- Safety catch that keeps a table tennis table from folding. Closes by itself, opens by finger with at most 30 N, can be left open, and is reset by the passing shoe.
- Datum: pivot axis (6 mm pin) and the lever's mid-plane. Steel plates stand 8 mm in front and 15 mm behind.
- Guide side (on the left, seen from the front): 16 mm rod, axis 27 mm away. A shoe on it has a tooth 56 mm up, 10 to 15 mm from the datum, its underside rising 12° toward the column. It presses down with 930 N.
- Column side: face 28 mm away, with a 22 mm hole centred 35 mm up. A 15 mm spring comes through this hole and pushes on the lever 38 mm up.
- Front plate: 3 mm thick, with a corner 13 mm columnward and 42.5 mm down.
- Behind: a 4 mm pawl, centred 20.2 mm back, whose 8 mm fork must be driven 7 mm columnward and 26 mm down.
- Front cover: outer face at 18 mm, with a 36 x 31 mm slot centred 4 mm columnward and 41 mm up.
- 40,000 a year.

Acetal suits a part that must slide, pivot without a bush and flex at one place. It is one moulding.

The beak's top slopes 12° like the tooth, so it swings in without lifting the shoe. A load at the middle of the tooth passes about 1 mm to the closing side of the pin, so it does not open the lever. The bore is 22 mm long, and 930 N on a 6 mm pin gives 930 / (6 x 22) = 7 MPa.

The grip is hollow and reaches 47 mm forward, 29 mm past the cover's face. A hollow 8 mm peg at the back drives the pawl.

To stay open, the lever has a tongue 2.5 mm thick, with a barb that snaps over the corner of the front plate. The barb has a gentle front and a steep back. The tail beyond it swings into the shoe's path, so the shoe knocks it free. Each snap pulls open the inner corner at the tongue's root, and if this were sharp, the acetal could crack there. So the corner has a radius of 1.2 mm, about half the tongue's thickness.

Pockets from both faces leave a 3 mm web, which keeps the walls even.

The model, in FreeCAD:

```python
"""Latching lever. Its beak stands under a tooth of the shoe, sloped so that it swings in freely and a load keeps it there; its peg works a storage pawl.

Its barb snaps over the corner of the front plate and holds the lever open, until the passing shoe pushes its tail back.

Drawn with the guide toward +X, and mirrored at the end, so that the finished lever has the guide toward -X. Y is up and Z is to the front."""

from math import degrees, radians, tan
import FreeCAD as App
import Part
from FreeCAD import Vector

THIN_WALL = 2.5
PIVOT_D = 6.3
GUIDE = {"type": "tube", "d": 16, "wall": 2}
GUIDE_X = 70
SHOE_Z = 730
SHOE_DOWN = 24
SHOE_R = 12
RACK_SLOPE = 12
LOCK_GAP = 2.5
UPRIGHT = {"type": "box", "w": 30, "h": 30, "wall": 1.5, "r": 3}
PLATE_T = 3
LEVER_X = 43
LEVER_Z = 650
LEVER_HALF = 7.5
LEVER_BACK = 10
LEVER_STOP = (-6, 55)
LEVER_PLAY = 0.5
PEG_AT, PEG_D, PEG_L = (-7, -26), 8, 19
GRIP_AT, GRIP_W, GRIP_H, GRIP_OUT = (5, 41), 12, 22, 47
TONGUE_LEAN = 36
TONGUE_L = 22.5
TONGUE_T = 2.5
TONGUE_ROOT_R = 1.2
ROOT_BITE = 0.05
BARB_AT = 41
SPRING_UP = 38
SPRING_D = 15
LEVER_NOSE = SHOE_Z - SHOE_DOWN - LOCK_GAP - LEVER_Z
Z = Vector(0, 0, 1)


def cored(body, at, d, depth, *ways):
    """A moulded hole that opens with draft from its narrowest place."""
    for way in ways:
        body = body.cut(Part.makeCone(d / 2, d / 2 + 0.01 * depth, depth, Vector(*at), way))
    return body


def polygon(points):
    return Part.makePolygon([*points, points[0]])


def drafted(points, z, height, taper):
    """A prism along Z with draft and sharp corners; a negative taper widens it."""
    near = polygon([Vector(x, y, z) for x, y in points])
    far = near.makeOffset2D(-abs(height) * tan(radians(taper)), 2)
    far.translate(Z * height)
    return Part.makeLoft([near, far], True)


def drafted_round(points, z, height, taper, r=0):
    """A prism along Z with draft, whose foot stands r outside a counterclockwise outline; corners that the offset opens are round."""
    end_r = r - height * tan(radians(taper))
    corners = [Vector(x, y, z) for x, y in points]
    ways = [(after - corner).cross(Z).normalize() for corner, after in zip(corners, corners[1:] + corners[:1])]

    # the upright edges at which each corner starts and ends
    posts = []
    for i, corner in enumerate(corners):
        before, after = ways[i - 1], ways[i]
        if before.cross(after).z * end_r <= 0:
            before = after = (before + after) * (1 / (1 + before.dot(after)))
        posts.append([(corner + way * r, corner + way * end_r + Z * height) for way in (before, after)])

    walls, foot, top = [], [], []
    for i, (start, end) in enumerate(posts):
        if ways[i - 1].cross(ways[i]).z * end_r > 0:
            turn = corners[i], ways[i - 1].cross(ways[i]), degrees(ways[i - 1].getAngle(ways[i]))
            walls.append(Part.makeLine(*start).revolve(*turn))
            top.append(Part.Vertex(start[1]).revolve(*turn))
            if r:
                foot.append(Part.Vertex(start[0]).revolve(*turn))
        onward = posts[(i + 1) % len(posts)][0]
        walls.append(Part.Face(polygon([end[0], onward[0], onward[1], end[1]])))
        foot.append(Part.makeLine(end[0], onward[0]))
        top.append(Part.makeLine(end[1], onward[1]))
    caps = [Part.Face(Part.Wire(edges)) for edges in (foot, top)]
    return Part.Solid(Part.Shell(walls + caps))


def drafted_pin(at, r, height, taper):
    """A round pin along Z with draft; a negative taper widens it."""
    end_r = r - abs(height) * tan(radians(taper))
    way = Z if height > 0 else -Z
    return Part.makeCone(r, end_r, abs(height), Vector(*at), way)


def rounded(at, w, h, r, height, taper):
    """A drafted block on a rounded rectangle."""
    x, y, z = at
    a, b = w / 2 - r, h / 2 - r
    return drafted_round([(x - a, y - b), (x + a, y - b), (x + a, y + b), (x - a, y + b)], z, height, taper, r)


def gusset(before, corner, after, r):
    """A triangle that fills a corner and reaches a little into its sides, and the centre of a circle that touches these."""
    corner = Vector(*corner)
    back, onward = ((Vector(*point) - corner).normalize() for point in (before, after))
    run = r / tan(back.getAngle(onward) / 2)
    centre = corner + (back + onward).normalize() * (r**2 + run**2) ** 0.5
    return [centre + (point - centre) * 1.3 for point in (corner + back * run, corner, corner + onward * run)], centre


SIDES = (-1, 1)
BARB = App.Placement(Vector(0, 0, 0), App.Rotation(Z, -TONGUE_LEAN)) * App.Placement(Vector(0, -BARB_AT, 0), App.Rotation())
latching = True

nose, root = GUIDE_X - LEVER_X - GUIDE["d"] / 2, GUIDE_X - LEVER_X - SHOE_R
beak = [(13.3, LEVER_NOSE - 6.4), *((x, LEVER_NOSE + (root - x) * tan(radians(RACK_SLOPE)) - down) for x, down in ((nose, 0.7), (nose, 0), (8, 0)))]
tongue = [tuple(BARB.multVec(Vector(x, y, 0)))[:2] for x, y in ((TONGUE_L, 0), (-2, 0), (-2, -TONGUE_T), (TONGUE_L + 3.5, -TONGUE_T))]
tail = [*tongue, (-1, -48)] if latching else []

outline = [LEVER_STOP, (-LEVER_BACK, 45), (-LEVER_BACK, 26), (-6, -6), (-12, -23), (-11, -30.5), (-4, -31.5), *tail, (2, -19), (6.6, 2), (12.5, 31), *beak]
lever = drafted_round(outline, 0, LEVER_HALF, 0.7)
lever = lever.fuse(drafted(outline, 0, -LEVER_HALF, 0.7))

if latching:  # a radius in the tongue's inner root corner, which each snap pulls open; it bites a little into both sides, for a clean cut
    at = outline.index(tongue[0])
    fill, root_centre = gusset(*outline[at - 1:at + 2], TONGUE_ROOT_R - ROOT_BITE)
    fill = Part.Face(polygon([point - Z * LEVER_HALF for point in fill]))
    lever = lever.fuse(fill.extrude(Z * (2 * LEVER_HALF)))
    for side in SIDES:
        lever = lever.cut(drafted_pin(root_centre, TONGUE_ROOT_R, side * 2 * LEVER_HALF, -0.7))

for side in SIDES:
    pocket = [(-4.6, 5.8), (4.4, 5.8), (9, 28.5), (-2, 28.5), (-2, 48.5), (1, 52.5), (-4.4, 52.5), (-7.3, 44.5), (-7.3, 26)]
    lever = lever.cut(drafted(pocket, side * 1.5, side * LEVER_HALF, -1))
    lever = lever.cut(drafted_pin((12.5, LEVER_NOSE - 2.8, side * 1.5), 1.3, side * LEVER_HALF, -1))

if latching:
    # a gentle front and a back of 60 degrees
    barb = drafted_round(
        [(0.2, -0.1), (-1.15, 0.1 - TONGUE_T), (4.5, 0.1 - TONGUE_T), (0.7, -0.1)],
        0, LEVER_PLAY + PLATE_T, 0.5,
    )
    barb.Placement = BARB * App.Placement(Vector(0, 0, LEVER_HALF), App.Rotation())
    lever = lever.fuse(barb)

grip = rounded((*GRIP_AT, 0), GRIP_W + 1, GRIP_H + 1, 6, GRIP_OUT, 0.6)
grip = grip.makeFillet(3, [edge for edge in grip.Edges if edge.BoundBox.ZMin > GRIP_OUT - 1])
hollow = rounded((*GRIP_AT, -LEVER_HALF), GRIP_W - 3.5, GRIP_H - 3.5, 3.7, GRIP_OUT + LEVER_HALF - THIN_WALL, 0.6)
lever = lever.fuse(grip).cut(hollow)

lever = lever.fuse(drafted_pin((0, 0, -LEVER_HALF), 5.3, LEVER_HALF + LEVER_PLAY - UPRIGHT["h"] / 2, 1))

peg = drafted_pin((*PEG_AT, -LEVER_HALF), PEG_D / 2, -PEG_L, 0.55)
peg = peg.cut(drafted_pin((*PEG_AT, -LEVER_HALF), PEG_D / 2 - 2.3, -PEG_L, -0.55))
lever = lever.fuse(peg)

pocket = [(-3.4, -6.2), (1.8, -6.2), (-0.8, -19), (-2, -29) if latching else (-5.2, -28.2), (-8.4, -27.8), (-9, -23.2)]
lever = lever.cut(drafted(pocket, THIN_WALL - LEVER_HALF, 2 * LEVER_HALF, -0.6))

# spring seat
seat = Vector(1 - LEVER_BACK, SPRING_UP, 0)
rib = SPRING_D / 2 - 2
tip = 1.3 - rib / tan(radians(88))
flat = Part.makeBox(6, SPRING_D - 4, 2.4, seat + Vector(-6, 2 - SPRING_D / 2, -1.2))
upright = Part.Face(polygon([
    seat + Vector(0, y, z)
    for y, z in ((1.3, 0), (tip, rib), (-tip, rib), (-1.3, 0), (-tip, -rib), (tip, -rib))
])).extrude(Vector(-6, 0, 0))
lever = lever.fuse(flat.fuse(upright))

lever = cored(lever, (0, 0, 0), PIVOT_D, UPRIGHT["h"] / 2, Z, -Z)
lever = lever.removeSplitter()
if latching:
    lever = lever.mirror(Vector(0, 0, 0), Vector(1, 0, 0))

result = lever
Part.show(result)
```
